A router motor slides on a chromed steel post, 15.95 mm in diameter, and must be locked at any height against about 100 N of weight and spring force. An M6 screw, turned by a hand lever, aims square at the post's axis with up to 830 N; its thread ends 14 mm from that axis, and a plain 5 mm hole leads on to the post. Design the piece between screw and post, which must not mark the chrome, as the motor slides over the same place again at the next setting.

The steel screw would score the post if it touched it, so a softer piece goes between them. Brass C360 beds itself to the round post and leaves the chrome whole; it also turns easily from bar and does not rust.

At 4.9 mm it slides in the 5 mm hole without tipping. Its length has a lower limit: the post's surface is 8 mm from the axis and the thread ends at 14, so a pad under 6 mm would let the screw run out of thread before it pressed. I make it 8 mm, which leaves the screw 2 mm of thread in hand for wear.

With a friction of 0.15 at the pad and again at the bushes that take its push, 830 N holds 2 x 0.15 x 830 = 250 N. Both ends have the same 0.3 mm chamfer, so the pad goes in either way round and a burr cannot jam it.

CAD program (CadQuery, mm):

```python
"""Lock pad."""

import cadquery as cq

PAD_D = 4.9
PAD_L = 8

pad = cq.Workplane("XY").circle(PAD_D / 2).extrude(PAD_L).edges("%CIRCLE").chamfer(0.3)

result = pad
```
